- Covers the gripping side of a thumb's first link in a robot hand, over a circuit board and a greased worm wheel.
- Datum (mm): link origin; z along the link, y toward the grip, x across.
- Side plates: edges at y 4.8, |x| 4.8–6.3, up to z 34.4. They can carry load.
- Board: top at y 5.2, |x| up to 4.6, z 9–33.9, parts 1.4 high, and one capacitor 1.8 high at (x, z) = (-0.3, 10.2). Through its hole at z 27.7 lies an M1.6 thread.
- Gear housing: |x| up to 4.8, rounded to y 8.2 round the wheel's axis at (y, z) = (4, 40). The wheel swings in a 5.3 wide slot, open toward the grip and, from y -1 up, through the housing's end at z 45.8. In the same end, at y -3.5, lies the nose of the worm, 2.5 in diameter; a screwdriver must reach it.
- Back cover: edge at y 4.4, |x| 8.2–9.5.
- The thumb's swing barrel, 3.3 in radius, runs through the origin, 62° from z toward y.
- Grip up to 50 N; 100 a year.

The grip must not reach the board. I let two ribs stand on the side plates' edges: 50 N on about 2 x 1.5 x 25 mm is 0.7 MPa, which printed resin carries easily. Between the ribs a floor 1.5 mm thick has its inner face at y = 6.8, which gives 0.2 mm of air over the low parts. With the face at y = 6.6, level with their tops, a print 0.1 mm off, or the floor's own bending, would lay the grip on them. 50 N spread evenly over half of the floor's length, a strip 12.5 mm wide and 1.5 mm thick over a span of 9.6 mm, bends resin of 2 GPa by 0.08 mm, even with the strip's ends free to turn; with the print's 0.1 mm that makes 0.18 mm, and the floor stays clear. A narrow edge gripped along the floor's middle bends the same strip by 0.13 mm, and with a print 0.1 mm off that makes 0.23 mm, which touches. So measure each print from the ribs' feet to the floor, drawn 2 mm deep, and scrape the floor where it is under 1.95 mm: 0.13 and 0.05 mm make 0.18 mm again. A pocket 0.4 mm deep, to y = 7.2, takes the capacitor with the same 0.2 mm of air.

Beyond the board the cover goes on as a guard with a 0.9 mm wall. It sits 0.1 mm off the gear housing and closes the wheel's slot, so that grease stays in and fingers stay out.

Short lips reach inside the back cover with 0.2 mm to spare and locate the sides. One countersunk M1.6 screw goes through a solid boss and clamps cover and board together. The rear is cut on a slope parallel to the swing barrel, 3.9 mm from its axis.

With 100 a year and this many small steps, resin printing suits it, face up.

The part in build123d (millimetres):

```python
"""Thumb palm cover."""

import math
from build123d import *

SUNK_HEAD = {1.6: 3, 2: 3.8}  # countersunk screws with a cross recess
PLAY = 0.05  # at each thrust face
FLANGE_T = 0.4  # of the bronze bushes
PAD_GAP = 0.15
PAD_RIM = 0.3
MIDDLE_JOINT = (4, 40)
CORE_HALF = 4.8
PLATE_Y = (-6.2, 4.8)
BOARD_SCREW_Z = 27.7
BASE_HALF = 9.5
BASE_SEAM = 4.4
BASE_PALM = 8
BASE_WALL, COVER_SKIN, COVER_GAP = 1.3, 0.8, 0.2
HOOD_Z, NOSE_DROP = 40, 1.2
BASE_PAD = (15, 24)
BASE_PAD_Z = 20.6
TRAY_Z, TRAY_FLOOR, TRAY_BEVEL = 4.5, 1.2, (1.3, 4)  # the floor stays 0.2 off the board's low parts; the slope at the rear takes the bevel away whole
GUARD_WALL, GUARD_GAP, GUARD_R, GUARD_CHAMFER, GUARD_LIP_Y = 0.9, 0.1, 3.5, 0.8, -1.4  # the guard over the worm wheel ends short of the worm's nose, which a screwdriver must reach
WHEEL_W = 4.4
MOTOR_FACE_Z = 30.6
TAIL_Z, TAIL_Y = 23.6, (0.8, 4.4)
HOUSING_TOP, HOUSING_END, CHEEK_R = -7.6, 45.8, 4.2
WHEEL_ROOM = ((0.5, 33.9, 49), (-1, 34.9, 49), (-1.8, 36.6, 43.4))  # the steps of the wheel's slot: floor, from, to
THUMB_RISE = 62
CRANK_Z = (5.4, 10)
BLOCK_Z = (-9, 17.3)
BARREL_R = 3.3
FINGER_BOARD_T = 0.8
BULK_AT, BULK_POCKET, BULK_POCKET_DEPTH = (-0.3, 10.2), (4.4, 2.6), 0.4  # the finger board's 1206 capacitor, 1.8 high at most, and its pocket in the palm cover
SIDES = (-1, 1)
PLAN = Plane.XZ  # the hand seen from its back: (x, z), normal -y


def sin(angle):
    return math.sin(math.radians(angle))


def cos(angle):
    return math.cos(math.radians(angle))


def tan(angle):
    return math.tan(math.radians(angle))


def bent(point, angle):
    """A point (y, z) of a link, after the link has bent toward its pad."""
    y, z = point
    return y * cos(angle) + z * sin(angle), z * cos(angle) - y * sin(angle)


def outline(*corners):
    """A face through corners (u, v), or (u, v, radius) where a corner is rounded."""
    points, turns = [Vector(*c[:2]) for c in corners], []
    for k, corner in enumerate(corners):
        here = points[k]
        back, on = (points[k - 1] - here).normalized(), (points[(k + 1) % len(points)] - here).normalized()
        radius, half = corner[2] if len(corner) > 2 else 0, back.get_angle(on) / 2
        if radius:
            crown = here + (back + on).normalized() * (radius / sin(half) - radius)
            turns.append((here + back * (radius / tan(half)), crown, here + on * (radius / tan(half))))
        else:
            turns.append((here,))
    edges = []
    for turn, following in zip(turns, turns[1:] + turns[:1]):
        if len(turn) == 3:
            edges.append(Edge.make_three_point_arc(*turn))
        if (turn[-1] - following[0]).length > 1e-6:
            edges.append(Edge.make_line(turn[-1], following[0]))
    face = Face(Wire(edges))
    return face if face.normal_at().Z > 0 else -face


def both_sides(*corners):
    """An outline that is symmetric about its v axis, from the corners of its right half."""
    return outline(*corners, *((-c[0], *c[1:]) for c in reversed(corners) if c[0]))


def disc(at, radius):
    return Pos(*at) * Face(Wire.make_circle(radius))


def strip(u0, u1, v0, v1, radius=0):
    return outline((u0, v0, radius), (u1, v0, radius), (u1, v1, radius), (u0, v1, radius))


def along_x(face, x0, x1, mode=Mode.ADD):
    """Extrudes an outline (y, z)."""
    extrude(Plane.YZ.offset(x0) * face, x1 - x0, dir=(1, 0, 0), mode=mode)


def along_y(face, y0, y1, mode=Mode.ADD):
    """Extrudes an outline (x, z)."""
    extrude(PLAN.offset(-y0) * face, y1 - y0, dir=(0, 1, 0), mode=mode)


def along_z(face, z0, z1, mode=Mode.ADD):
    """Extrudes an outline (x, y)."""
    extrude(Plane.XY.offset(z0) * face, z1 - z0, dir=(0, 0, 1), mode=mode)


def turned(*corners, at=Plane.XY, mode=Mode.ADD):
    """Revolves an outline (radius, height) about the normal of a plane."""
    revolve(at * (Plane.XZ * outline(*corners)), Axis(at.origin, at.z_dir), mode=mode)


def hole(at, way, d, depth, mouth=0, point=False):
    """A hole from a face inward; mouth is the diameter of its countersink or lead-in."""
    lead = [(mouth / 2, 0), (d / 2, (mouth - d) / 2)] if mouth else [(d / 2, 0)]
    tip = depth + (d / 2 / tan(59) if point else 0)
    turned((0, 0), *lead, (d / 2, depth), (0, tip), at=Plane(at, z_dir=way), mode=Mode.SUBTRACT)


def sunk(at, way, size, depth):
    """The hole for a countersunk screw."""
    hole(at, way, size + 0.2, depth, mouth=SUNK_HEAD[size])


def pad_outline(size, radius, gap=0):
    return strip(-size[0] / 2 - gap, size[0] / 2 + gap, -size[1] / 2 - gap, size[1] / 2 + gap, radius + gap)


def thumb_room():
    """Outline (y, z), in the thumb's base link, of what is left free for the swing block and its ears."""
    corners = ((-20, -30), (20, -30), (20, BLOCK_Z[0] + 2), (1.2, BLOCK_Z[0] + 2), (1.2, CRANK_Z[0] - 1), (BARREL_R + 0.6, CRANK_Z[0] - 1), (BARREL_R + 0.6, 30), (-20, 30))
    return outline(*(bent((-r, a), THUMB_RISE) for r, a in corners))


def wheel_guard():
    """It lies 0.1 off the cheeks of the gear housing and shuts in the wheel with its grease; its rear wall ends 0.1 above the finger board."""
    (y, z), rear = MIDDLE_JOINT, WHEEL_ROOM[0][1]
    roof, front, board = y + CHEEK_R + GUARD_GAP, 2 * z - rear, TAIL_Y[1] + FINGER_BOARD_T + GUARD_GAP
    half, nose = CORE_HALF - GUARD_GAP, front + GUARD_WALL
    with BuildPart(mode=Mode.PRIVATE) as guard:
        with BuildSketch(Plane.YZ):
            add(outline((board, rear - COVER_SKIN), (roof, rear - COVER_SKIN), (roof + GUARD_WALL, rear + 1.6, 2), (roof + GUARD_WALL, nose, GUARD_R + GUARD_WALL),
                        (GUARD_LIP_Y, nose), (GUARD_LIP_Y, rear + COVER_GAP), (board, rear + COVER_GAP)))
            add(Face(housing_outline().outer_wire().offset_2d(GUARD_GAP)), mode=Mode.SUBTRACT)
        extrude(amount=half, both=True)
        along_y(both_sides((half, 0), (half, nose - GUARD_CHAMFER), (half - GUARD_CHAMFER, nose)), GUARD_LIP_Y, roof + GUARD_WALL, Mode.INTERSECT)
        along_x(outline((GUARD_LIP_Y, rear), (roof, rear, GUARD_R), (roof, front, GUARD_R), (GUARD_LIP_Y, front)), -SLOT_HALF, SLOT_HALF, Mode.SUBTRACT)
    return guard.part


SLOT_HALF = WHEEL_W / 2 + PLAY + FLANGE_T


def housing_outline():
    y, z = MIDDLE_JOINT
    return outline((TAIL_Y[0], TAIL_Z, 0.8), (TAIL_Y[1], TAIL_Z, 0.8), (TAIL_Y[1], z - CHEEK_R - 0.4, 1.6), (y + CHEEK_R, z - CHEEK_R + 1.4, 2.5), (y + CHEEK_R, z + 2.4, CHEEK_R),
                   (y - 2, HOUSING_END, 2), (HOUSING_TOP + NOSE_DROP, HOUSING_END), (HOUSING_TOP, HOOD_Z), (HOUSING_TOP, MOTOR_FACE_Z), (TAIL_Y[0], MOTOR_FACE_Z))


thumb = True

inner, floor, seam, rib = BASE_HALF - BASE_WALL - COVER_GAP, BASE_PALM - TRAY_FLOOR, BASE_SEAM + COVER_GAP, PLATE_Y[1]
end, face = WHEEL_ROOM[0][1], BASE_PALM + PAD_RIM
with BuildPart() as cover:
    along_z(both_sides((inner, BASE_SEAM - 1.2), (inner, seam), (BASE_HALF - 0.3, seam), (BASE_PAD[0] / 2 + 0.7, face, 0.3)), TRAY_Z, end)
    along_z(both_sides((inner - COVER_SKIN, 0), (inner - COVER_SKIN, rib), (CORE_HALF, rib), (CORE_HALF, floor, 0.5)), 0, end, Mode.SUBTRACT)
    along_x(outline((face - TRAY_BEVEL[0], TRAY_Z), (face, TRAY_Z), (face, TRAY_Z + TRAY_BEVEL[1])), -BASE_HALF, BASE_HALF, Mode.SUBTRACT)
    for side in SIDES:  # the lips lie between the plates' screws
        for z0, z1 in ((0, 10), (22, end)):
            along_x(strip(0, seam, z0, z1), *sorted((side * CORE_HALF, side * BASE_HALF)), Mode.SUBTRACT)
        along_x(outline((0, end - 1.3), (seam, end - 1.3), (face, end - 0.3), (face, end), (0, end)), *sorted((side * (CORE_HALF + 1), side * BASE_HALF)), Mode.SUBTRACT)
    along_y(Pos(*BULK_AT) * pad_outline(BULK_POCKET, 0.5), floor, floor + BULK_POCKET_DEPTH, Mode.SUBTRACT)
    add(wheel_guard())
    along_y(disc((0, BOARD_SCREW_Z), 1.9), TAIL_Y[1] + FINGER_BOARD_T, BASE_PALM)
    sunk((0, BASE_PALM, BOARD_SCREW_Z), (0, -1, 0), 1.6, 3)
    if thumb:
        along_y(disc((0, BOARD_SCREW_Z), SUNK_HEAD[1.6] / 2), BASE_PALM, face, Mode.SUBTRACT)
        along_x(thumb_room(), -BASE_HALF, BASE_HALF, Mode.SUBTRACT)
    else:
        along_y(Pos(0, BASE_PAD_Z) * pad_outline(BASE_PAD, 1.5, PAD_GAP), BASE_PALM, face, Mode.SUBTRACT)

result = cover.part
```
